A 0.9 kg battery is strapped onto a narrow, smooth plate on top of a quadcopter and must not slide. Design the layer between them.

Positions are from the frame centre, x to the tail:
- The plate is 29 mm wide between x -29 and 29, and slightly wider near x ±36. Behind x 43 it tapers, to 24.7 mm at x 61. At the front, an opening in it ends at x -41.5.
- Screw heads 6 mm across and 0.8 mm high stand at (±36, ±10.25). The battery must not touch them.
- Triangular windows pierce the plate within x ±36.4 and y ±10.4. They must stay open.
- A cable opening, up to 12 mm wide, starts at x 43 and must stay free.
- The battery presses with up to 45 N.
- It is fitted by hand in seconds and stays on the plate. 2,000 a year.

Rubber gives the grip, and an adhesive back makes fitting a matter of peel and press. I use 3 mm EPDM sheet, which stands 2.2 mm above the screw heads before it is squeezed.

The pad is 28 mm wide along the waist, just inside the plate's edge, and runs from x -41.5 to 61 to support the battery over a good length. It has 6.3 mm holes round the two rear screw heads. At the front it narrows to pass between the other two. Its slanting edges there run 3.3 mm from the screw axes, and a head's radius is 3 mm, which leaves a gap of 0.3 mm. With the corners of these edges, at (-34.8, ±6.9) and (-32, ±9.3), only 0.5 mm further forward, the pad would touch the heads. Its windows repeat those of the plate, so no adhesive is exposed and the pad is lighter. Behind x 43 it splits into two legs that leave the cable opening free.

Everything is a through cut in one thickness, so a steel-rule die makes the outline, windows and holes in a single stroke.

CAD program (CadQuery, mm):

```python
"""Battery pad."""

import math

import cadquery as cq

PAD_T = 3
MID_POST = (36, 10.25)
LATTICE = [
    [(1.6, 1.8, 0.8), (12, 1.8, 0.8), (1.6, 10.4, 0.8)],
    [(7, 10, 0.8), (16.5, 2.1, 0.8), (26, 10, 0.8)],
    [(21, 1.8, 0.8), (36.4, 1.8, 0.8), (29, 8.4, 0.8)],
]
PAD_OUTLINE = [(-41.5, 0, 0), (-41.5, 4.5, 1), (-38.5, 6.9, 1), (-34.8, 6.9, 2), (-32, 9.3, 2), (-32.8, 14, 1), (28.5, 14, 2), (33, 16.4, 2), (39, 16.4, 3), (43, 14.8, 3), (61, 12.2, 2.5), (61, 5.4, 1.5), (47, 6.2, 1.5), (43, 0, 1.5)]
PAD_SCREW_D = 6.3


def flip_y(corners):
    return [(x, -y, r) for x, y, r in reversed(corners)]


def whole(half):
    """A half outline and its mirror image about the x axis."""
    return [c for c in half if c[1] or c[2]] + flip_y([c for c in half if c[1]])


def pair(x, y):
    return [(x, -y), (x, y)]


def profile(corners):
    """The closed outline through (x, y, radius) corners."""
    arcs = []
    for before, corner, after in zip(corners[-1:] + corners[:-1], corners, corners[1:] + corners[:1]):
        p, r = cq.Vector(*corner[:2]), corner[2]
        u = (cq.Vector(*before[:2]) - p).normalized()
        v = (cq.Vector(*after[:2]) - p).normalized()
        half_angle = u.getAngle(v) / 2
        setback = r / math.tan(half_angle)
        middle = p + (u + v).normalized() * (r / math.sin(half_angle) - r)
        arcs.append([(q.x, q.y) for q in (p + u * setback, middle, p + v * setback)])

    outline = cq.Workplane("XY").moveTo(*arcs[0][0]).threePointArc(*arcs[0][1:])
    for start, middle, end in arcs[1:]:
        outline = outline.lineTo(*start).threePointArc(middle, end)
    return outline.close()


def quartered(outlines):
    """Windows that repeat in all four quarters of a plate."""
    windows = cq.Workplane("XY")
    for window in outlines:
        windows = windows.add(profile(window).extrude(PAD_T))
    windows = windows.combine()
    windows = windows.union(windows.mirror("YZ"))
    return windows.union(windows.mirror("XZ"))


pad = (
    profile(whole(PAD_OUTLINE))
    .extrude(PAD_T)
    .cut(quartered(LATTICE))
    .faces(">Z")
    .workplane(origin=(0, 0, PAD_T))
    .pushPoints(pair(*MID_POST))
    .hole(PAD_SCREW_D)
)

result = pad
```
